- Main plate of a grapple jaw, from its pivot to one tine; it scrapes through stone.
- Datum: the pivot; x toward the load, z up.
- It carries a pivot hub of 125 mm outside diameter at (0, 0) and a cylinder boss of 115 mm at (-125, -787).
- The gripping plate's back is an arc of 880 mm radius about (890, -545), and lies along the edge.
- The tine ends at x = 555, in a tooth holder centred on z = -1415. A 35 mm doubler, 107 mm deep at that end, lies along the tine.
- One tooth may take 160 kN, upward, at (812, -1415).
- 480 a year; left and right must be interchangeable.

A flat plate without bevels can be turned over, so one cut shape serves both sides. It is laser-cut from 25 mm plate of 450 HB, because its outer edge rubs on stone all day.

The weakest place without help from the doubler is through the cylinder boss. The plate is 308 mm wide there, less a 116 mm hole, and 160 kN at 922 mm gives 148 kN m and 394 MPa in bending, too much for S355. At the tine's end the plate is 121 mm deep and shares the load with the doubler, at about 360 MPa.

The inner edge follows the 880 mm arc, so it lies on the gripping plate all the way. The belly is an arc of 730 mm radius that narrows the tine toward its tip. Both holes have 1 mm of play for the welded-in tubes.

The model, in build123d:

```python
"""Side plate. The pivot is the origin; y here is the brief's z (up), and the thickness runs along z."""

from math import asin, atan2, cos, dist, sin
from build123d import *

PIVOT_Z = 1480
ROD_PIN = (-125, -787)
BOSS_D = 115
HUB_D = 125
WELD_GAP = 1
GRIP_CENTRE = (890, -545)
FACE_R = 880
SHOULDER, HEEL, BELLY = (-183, -378, 110), (-14, -799, 250), (545, -750, 730)
TINE_END = 555
TINE_TIP = [BELLY, (TINE_END, -PIVOT_Z, 0), (TINE_END, -1300, 0)]
SIDE_PLATE = [(0, 0, 93), (-782, 170, -700), SHOULDER, HEEL, *TINE_TIP, (93, -200, 0)]
SIDE_T = 25


def tangent(a, b):
    """Ends of the line from circle a to circle b, each (x, y, r); a positive r lies to the left of the line."""
    heading = atan2(b[1] - a[1], b[0] - a[0]) - asin((b[2] - a[2]) / dist(a[:2], b[:2]))
    return [Vector(x + r * sin(heading), y - r * cos(heading)) for x, y, r in (a, b)]


def wrapped(circles):
    """The face inside a band laid anticlockwise round circles (x, y, r): r = 0 is a corner, a negative r a hollow."""
    lines = [tangent(a, b) for a, b in zip(circles, circles[1:] + circles[:1])]
    edges = []
    for (start, end), (onward, _) in zip(lines, lines[1:] + lines[:1]):
        edges.append(Edge.make_line(start, end))
        if (onward - end).length > 1e-6:
            edges.append(Edge.make_tangent_arc(end, end - start, onward))
    return Face(Wire(edges))


outline = SIDE_PLATE
thickness = SIDE_T
holes = [((0, 0), HUB_D), (ROD_PIN, BOSS_D)]
cutouts = ()

with BuildPart() as plate:
    with BuildSketch():
        add(wrapped(outline))
        with Locations(GRIP_CENTRE):
            Circle(FACE_R, mode=Mode.SUBTRACT)
        for (x, y), d in holes:  # what is welded in lies on the floor of its hole
            with Locations((x, y + WELD_GAP / 2)):
                Circle((d + WELD_GAP) / 2, mode=Mode.SUBTRACT)
        for cutout in cutouts:
            add(wrapped(cutout), mode=Mode.SUBTRACT)
    extrude(amount=thickness)

result = plate.part
```
